- One of three planets between a fixed ring gear and a central sun, in the last stage of a gearhead.
- Sun 18 teeth, ring 72, all straight, module 0.6, 20° pressure angle, both thinned 0.015 mm per tooth. The planet's centre runs 13.5 mm from the sun's.
- It turns on thirteen loose 1.5 mm needles round a hardened 5 mm pin.
- Room along the pin: 10 mm between two hardened thrust washers.
- Peak torque on the carrier is 36 N m: 889 N on each pin, 444 N at each of the planet's two meshes, in both directions. It turns at 200 rpm on its pin.
- Oil and grease. Low backlash matters. The shop can't nitride.
- 1,200 a year.

The ring and sun leave (72 − 18) / 2 = 27 teeth. They are hobbed as spur teeth and thinned by 0.015 mm, like their partners, to keep backlash low.

The wheel is 9.9 mm wide, which leaves 0.1 mm of end play between the washers. Bending at the root is 444 / (9.9 × 0.6 × 0.35) ≈ 214 MPa, and it reverses, as the sun loads one flank and the ring the other. That calls for a hard skin on a tough core: 16MnCr5, case-hardened 0.15 mm deep. A deeper case would make such small teeth brittle through.

The bore is also the needles' outer race, so it is honed after hardening. At 8.008 mm it leaves 0.008 mm of play over pin and needles. Under the tooth roots 3.3 mm of steel remains, enough to keep the race round.

CAD program (CadQuery, mm):

```python
"""Output planet."""

import math
import cadquery as cq

LEAD = 0.3  # lead-in chamfer
MODULE, PRESSURE_ANGLE, BACKLASH = 0.6, 20, 0.015  # off each tooth; with the needles' play and that of the earlier stages, about 16 arc-min at the gearhead's output
OUT_PLANET_TEETH = 27
OUT_FACE = 10
PIN_D = 5
NEEDLE_D = 1.5
NEEDLE_PLAY = 0.008
END_PLAY = 0.1
PLANET_BORE = PIN_D + 2 * NEEDLE_D + NEEDLE_PLAY


def polar(r, angle):
    return r * math.cos(math.radians(angle)), r * math.sin(math.radians(angle))


def tip_d(teeth):
    return MODULE * (teeth + 2)


def root_d(teeth):
    return MODULE * (teeth - 2.5)


def involute(angle):
    return math.tan(angle) - angle


def flank_angle(r, pitch_r, thickness, pressure=PRESSURE_ANGLE):
    """Half the angle that a tooth spans at radius r."""
    pressure = math.radians(pressure)
    return thickness / 2 / pitch_r + involute(pressure) - involute(math.acos(min(1, pitch_r * math.cos(pressure) / r)))


def teeth_sketch(teeth, radii, thickness):
    """Involute teeth through the three radii, the first on +x."""
    flank = [(r, math.degrees(flank_angle(r, MODULE * teeth / 2, thickness))) for r in radii]
    wheel = cq.Workplane("XY")
    for k in range(teeth):
        rising, falling = ([polar(r, 360 * k / teeth + way * a) for r, a in flank] for way in (-1, 1))
        wheel = wheel.lineTo(*rising[0]) if k else wheel.moveTo(*rising[0])
        wheel = (
            wheel.threePointArc(rising[1], rising[2])
            .lineTo(*falling[2])
            .threePointArc(falling[1], falling[0])
        )
    return wheel.close()


def spur(teeth, backlash=BACKLASH):
    return teeth_sketch(teeth, (root_d(teeth) / 2, MODULE * (teeth - 0.3) / 2, tip_d(teeth) / 2), math.pi * MODULE / 2 - backlash)


teeth = OUT_PLANET_TEETH
face = OUT_FACE
backlash = BACKLASH

result = (
    spur(teeth, backlash)
    .extrude(face - END_PLAY)
    .faces(">Z")
    .workplane(origin=(0, 0, 0))
    .hole(PLANET_BORE)
    # both rims of the bore, centred on the axis
    .edges(cq.selectors.BoxSelector((-1, -1, -1), (1, 1, face + 1)))
    .chamfer(LEAD)
)
```
